This member ties the front legs of a spraying drone together and carries the front of its tank. From its middle, the tank's two clamps, bored 30 mm, grip it at ±196; the full tank puts 470 N on each in a 2 g landing. End fittings with 30.1 mm bores cover the last 22 mm and bottom at ±284. An M5 bolt crosses each at ±274, leaning 13.75 degrees from vertical with its top toward the tank. The legs support the fittings at ±305. A plate with pumps and lamp, about 3 kg, bolts against the rear face with M6 screws at ±85, reachable only from behind. Spray and fertiliser wet everything. Production is 120 a year.

The clamps and end fittings call for a round 30 mm bar, so a standard 30 x 2 tube in 6061-T6, sawn to 568 mm, drilled and anodised, is the cheapest answer.

Bending is greatest between the tank's clamps: 470 N x 109 mm, plus about 6 N m from the pumps, makes 58 N m. The tube has 1,155 mm³, so the stress is 50 MPa against a yield of about 240. The 2 mm wall therefore leaves reserve for a rough landing.

The pump plate can't have nuts behind it, so two 9 mm holes in the rear wall at ±85 take closed-end M6 rivet nuts. They lie at mid-height, where vertical bending stresses the wall least. The 5.2 mm holes for the end bolts go through both walls, 10 mm from the ends, where the bending moment is small.

CAD program (build123d, mm):

```python
"""Front crossbar, from its middle. It is mounted turned half round: here -y is the rear, toward the tank, and AFT points forward."""

import math
from typing import NamedTuple
from build123d import *

class Drill(NamedTuple):
    """A hole: where it enters, the way it goes, its size and full depth; thread is the tapped depth, end is "open", "cone" or "flat"."""
    at: tuple
    along: tuple
    d: float
    depth: float
    thread: float = 0
    end: str = "open"
    reamed: bool = False
    lead_in: float = 0
    pitch: float = 0


def polar(radius, degrees):
    return radius * math.cos(math.radians(degrees)), radius * math.sin(math.radians(degrees))


SIDES = (1, -1)
RIGHT = (1, 0, 0)
AFT = (0, 1, 0)
PITCH = {3: 0.5, 4: 0.7, 5: 0.8, 6: 1.0, 8: 1.25, 10: 1.5, 12: 1.75, 16: 2.0}
LEG_TOP = (214, 190, 659.5)
SKID = (402, 345, 26)
BAR_D = 30
BAR_WALL = 2
BAR_END = 284
BAR_BOLT_X = 274
LEG_RAKE = math.degrees(math.atan2(SKID[1] - LEG_TOP[1], LEG_TOP[2] - SKID[2]))
RIVET_NUTS = {6: (9, 16), 8: (11, 18)}
RAKE_WAY = polar(1, LEG_RAKE)
PLATE_SCREW_X = 85
BAR_END_HOLES = [Drill((s * BAR_BOLT_X, -RAKE_WAY[1] * BAR_D / 2, RAKE_WAY[0] * BAR_D / 2), (0, RAKE_WAY[1], -RAKE_WAY[0]), 5.2, BAR_D) for s in SIDES]
FRONT_BAR_HOLES = [*BAR_END_HOLES, *(Drill((s * PLATE_SCREW_X, -BAR_D / 2, 0), AFT, RIVET_NUTS[6][0], 4) for s in SIDES)]


def outline(points, plane=Plane.XY):
    """A face from corners (x, y) or (x, y, radius)."""
    face = Face(Wire.make_polygon([p[:2] for p in points]))
    for x, y, radius in (p for p in points if len(p) > 2):
        face = face.fillet_2d(radius, [face.vertices().sort_by_distance((x, y, 0))[0]])
    return plane * face


def boss(at, along, d, length):
    return Solid.make_cylinder(d / 2, length, Plane(origin=at, z_dir=along))


def join(*solids):
    add(list(solids))


def cut(*solids):
    add(list(solids), mode=Mode.SUBTRACT)


def seat(at, along, lift=0):
    """Where a screw stands that enters at a point, going along a way; lift is what it clamps above that point."""
    return Plane(origin=Vector(at) - Vector(along) * lift, z_dir=-Vector(along)).location


def core_d(hole):
    """The size of the drill: for a thread, the tap drill."""
    return round(hole.d - (hole.pitch or PITCH[hole.d]), 2) if hole.thread else hole.d


def drill(holes):
    cutters = []
    for hole in holes:
        r, core = hole.d / 2, core_d(hole) / 2
        side = [(r + hole.lead_in, 0), (r, -hole.lead_in)] if hole.lead_in else [(r, 0)]
        side += [(r, -hole.thread), (core, -hole.thread), (core, -hole.depth)] if 0 < hole.thread < hole.depth else [(r, -hole.depth)]
        point = core * math.tan(math.radians(20)) * (hole.end == "cone")
        cutter = Solid.revolve(outline([(0, 0), *side, (0, -hole.depth - point)], Plane.XZ), 360, Axis.Z)
        cutters.append(seat(hole.at, hole.along) * cutter)
    cut(*cutters)


start = -BAR_END
end = BAR_END
along = RIGHT
d = BAR_D
bore = BAR_D - 2 * BAR_WALL
holes = FRONT_BAR_HOLES

with BuildPart() as part:
    join(boss(Vector(along) * start, along, d, end - start))
    cut(boss(Vector(along) * start, along, bore, end - start))
    drill(holes)

result = part.part
```
